Inside a robot's elbow, a drive shaft turns at up to 2,450 rpm beside loose cables. A fixed guard tube covers the shaft, and this part holds the tube's front end in the housing. It must not clamp or load the reducer in front of it.

Zero is the floor of the reducer's 90 mm H7 seat, forward positive:

- The floor is a ledge, open inside 84 mm diameter.
- The reducer's rear face stands at +5.5, give or take 0.3, as the seat's 33 mm depth is held only to ISO 2768-m.
- The guard tube has a 36 mm bore and a seat of 39.04 mm, 8 long, that ends at -13.
- The shaft is 32 mm thick. Its flange, 51 across, lies from -4.5 to +2.5, with screw heads behind it back to -7.5, within 45 mm diameter.

Everything goes in from the front, before the reducer. The only load is a cable leaning on the tube. One per arm, 300 a year.

The free space is the 5.5 mm between the seat's floor and the reducer, so the collar has a thin rim that lies there. The rim is 89.9 mm across and 4.9 mm thick, ±0.1. That leaves 0.1 mm of play in the seat and 0.6 mm to the reducer, which seats on its own flange. In a seat 0.3 mm too shallow, at least 0.2 mm is left. A 5.2 mm rim would have no gap there, and one 0.1 mm too thick would hold the reducer 0.1 mm off its flange. In a seat 0.3 mm too deep, the collar can slide forward by up to 1 mm, which still keeps it 1.5 mm behind the shaft's screw heads. No screws are needed.

Behind the rim a 62 mm sleeve passes through the 84 mm opening and reaches back to -21 mm. The guard tube presses into its 39 mm bore, with 0.04 mm of interference, against a 36 mm shoulder. In front of the shoulder the bore opens to 55 mm, 2 mm clear of the spinning flange all round.

With almost no load, 6061-T6 turned from bar is enough. The tube's seat and the rim are cut in one chucking, because their alignment keeps the tube 2 mm clear of the shaft along its length.

CAD program (FreeCAD, mm):

```python
"""J4 guard collar. z runs forward along the shaft; the floor of the reducer's seat, the brief's zero, is at z = 143."""

import FreeCAD as App
import Part
from FreeCAD import Vector

J4_WAVE_FLANGE_Z0 = -21
J4_WAVE_BODY = 90
J4_WAVE_BODY_Z0 = -48.5
J4_OUT_X = 197
SHAFT_GUARD_BORE = 36
SHAFT_GUARD_SEAT = 39
SHAFT_GUARD_SEAT_L = 8
SHAFT_GUARD_END = 130
J4_SEAT_L, GUARD_COLLAR_D, GUARD_PLAY = 33, 62, (0.1, 0.6)  # its collar lies between the reducer and the floor of its seat; play across and along, of which a shallow seat can take 0.3
J4_SHAFT_FLANGE = 51


def half_section(points):
    """Radius, height points, to revolve about z."""
    corners = [Vector(r, 0, z) for r, z in points]
    return Part.Face(Part.makePolygon(corners + corners[:1]))


def turned(points):
    """Revolves radius, height points about z."""
    return half_section(points).revolve(Vector(0, 0, 0), Vector(0, 0, 1), 360)


J4_SEAT_X = J4_OUT_X + J4_WAVE_FLANGE_Z0
EDGE = 0.5  # chamfer on ends and shoulders


def stepped(steps, sign, edge=EDGE):
    """The radius, z points of a row of diameters, with a chamfer on both ends and, except in a bore, on each shoulder that stands out; sign is -1 for a bore."""
    points = []
    for k, (d, z0, z1) in enumerate(steps):
        for z, other, way in ((z0, k - 1, 1), (z1, k + 1, -1)):
            end = not 0 <= other < len(steps)
            proud = end or (sign > 0 and d - steps[other][0] > 4 * EDGE)
            points += [(d / 2 - sign * edge, z), (d / 2, z + way * edge)][::way] if proud else [(d / 2, z)]
    return points


GUARD_COLLAR_X = SHAFT_GUARD_END - SHAFT_GUARD_SEAT_L
GUARD_COLLAR_END = J4_OUT_X + J4_WAVE_BODY_Z0 - GUARD_PLAY[1]
outside = [
    (GUARD_COLLAR_D, GUARD_COLLAR_X, J4_SEAT_X - J4_SEAT_L),
    (J4_WAVE_BODY - GUARD_PLAY[0], J4_SEAT_X - J4_SEAT_L, GUARD_COLLAR_END),
]
bore = [
    (SHAFT_GUARD_SEAT, GUARD_COLLAR_X, SHAFT_GUARD_END),
    (SHAFT_GUARD_BORE, SHAFT_GUARD_END, SHAFT_GUARD_END + 3),
    (J4_SHAFT_FLANGE + 4, SHAFT_GUARD_END + 3, GUARD_COLLAR_END),
]

result = turned(stepped(outside, 1) + stepped(bore, -1)[::-1])
Part.show(result)
```
